A light barrier stands around the tool space of a press. On the right, nobody may reach down from above between the press's side and the barrier's rail. x runs back from the ram's axis, y out to the right.
1. Press side: upright face at y 205, painted, not to be rubbed.
2. Rail: slotted profile 30 mm wide along y 375, from x -377 to 243.
3. Two struts of the same profile join press and rail at x -45 and 228; their tops are level with the rail's.
4. All slots take M5 nuts and are open on top.
5. Cover at least x -140 to 235.
6. Light must reach the tool, and the setter must see it from above.
7. Oil, knocks, a resting hand. It must not splinter.
8. 60 a year.

Seeing through it and surviving knocks point to polycarbonate; acrylic would be as clear but can splinter. A flat 4 mm sheet, cut to outline on the router with its holes in the same clamping, needs no tooling at 60 a year.

The panel is 401 x 182 mm. It starts 3 mm off the press's side, a gap too narrow for a finger, and ends flush with the rail's outer edge. Lengthwise it runs from x -158 to the rail's end at 243.

It is held at four points: one on each strut, 272 mm out, and two on the rail at x -125 and 140. The front rail screw keeps the part ahead of the first strut from lifting. The holes are 6.5 mm for M5, so the sheet can expand and the nuts need no exact place. Corners are rounded to 3 mm.

The part in CadQuery (millimetres):

```python
"""Right top panel. The origin is on the ram's axis, level with the rail's top. Here y runs to the left, so the panel lies at negative y."""

import cadquery as cq

HALF = 205  # over the side plates
BAR = 30
RAIL_X1 = 243
RAIL_Y = 375
REAR_POST_X = RAIL_X1 - BAR / 2
PANEL_T, PANEL_XS = 4, (-158, -60)
PANEL_SCREWS = [(-45, 272), (REAR_POST_X, 272), (140, RAIL_Y), (-125, RAIL_Y)]

x0 = PANEL_XS[0]
s = -1

wide = RAIL_Y + BAR / 2 - HALF - 3

result = (
    cq.Workplane("XY")
    .moveTo((RAIL_X1 + x0) / 2, s * (HALF + 3 + wide / 2))
    .rect(RAIL_X1 - x0, wide)
    .extrude(PANEL_T)
    .edges("|Z")
    .fillet(3)
    .faces(">Z")
    .workplane(origin=(0, 0, 0))
    .pushPoints([(x, s * y) for x, y in PANEL_SCREWS])
    .hole(6.5)
)
```
